- We need 1,500 a year of a part that clamps a solenoid housing to the top of a valve block. The datum is the block's top face, on the valve axis.
- The block's top is 37 × 38.1 mm, with four 10-32 threads, 9 mm deep, on a 28.6 mm square. The screws are tightened to 1 N·m.
- The housing is a 27 mm cylinder standing on the block. Its collar, 30 mm across, lies from 1.4 to 3.0 mm above the block and must be pressed down firmly.
- Gas pressure lifts the housing with up to 217 N.
- An electronics cover stands 19.5 mm from the axis, past one 38.1 mm edge of the block. Toward a neighbouring edge, a lead cover reaches 18.3 mm from the axis, from 7.2 mm up. It is glued to the coil after this part is fitted.
- Indoor air, 15 to 40 °C. The part comes off with hand tools at yearly service.

All the screw force should reach the collar, so the plate must not touch the block. A recess 30.4 mm across and 1.8 mm deep puts its ledge on the collar and leaves a 1.2 mm gap underneath.

At 1 N·m each screw pulls about 1 / (0.2 × 0.00483) = 1,035 N. Four give 4.1 kN, about nineteen times the gas force.

That force bends the plate, since the screws sit 5.9 mm outside the middle of the ledge. At the middle of a side, where the section modulus is about 9.7 mm³, the stress is at least about 1,035 × 5.9 / 1.41 / 9.7 = 450 MPa. Annealed 316L would yield, so I use 17-4PH, milled and then aged to 40 HRC.

The plate is 4 mm thick and 37 mm square, which clears the electronics cover by 1 mm and comes from 40 mm square bar. Its 27.2 mm hole leaves 0.1 mm round the housing. The screw holes are 5.2 mm.

The plate can't pass over the lead cover, so it goes on first and is then captive on the housing. At service, with the coil unplugged and the four screws out, it lifts off the block together with the housing and the valve inside, not by itself.

The part in OpenSCAD (millimetres):

```openscad
// Valve plate. z = 0 is its underside, 1.2 mm above the block's top face.

$fn = 96;

CLEAR_UNF_10 = 5.2;
BOLT_PITCH = 28.6;
FITTING = 37;
CORNER = 1;
HOUSING_D = 27;
PLATE_T = 4;
PLATE_GAP = 1.2;
COLLAR_D = 30;
COLLAR_Z = 1.4;
COLLAR_T = 1.6;
PLATE_PLAY = 0.2;
eps = 0.01;

module bolt_square() {
    for (x = [-1, 1], y = [-1, 1])
        translate([x * BOLT_PITCH / 2, y * BOLT_PITCH / 2])
            children();
}

module chamfered_square(size, chamfer) {
    hull() {
        square([size, size - 2 * chamfer], center = true);
        square([size - 2 * chamfer, size], center = true);
    }
}

module plate() {
    difference() {
        linear_extrude(PLATE_T)
            difference() {
                chamfered_square(FITTING, CORNER);
                circle(d = HOUSING_D + PLATE_PLAY);
                bolt_square()
                    circle(d = CLEAR_UNF_10);
            }

        // Collar recess in the underside
        translate([0, 0, -eps])
            cylinder(r = COLLAR_D / 2 + PLATE_PLAY,
                     h = COLLAR_Z + COLLAR_T - PLATE_GAP + eps);
    }
}

plate();
```
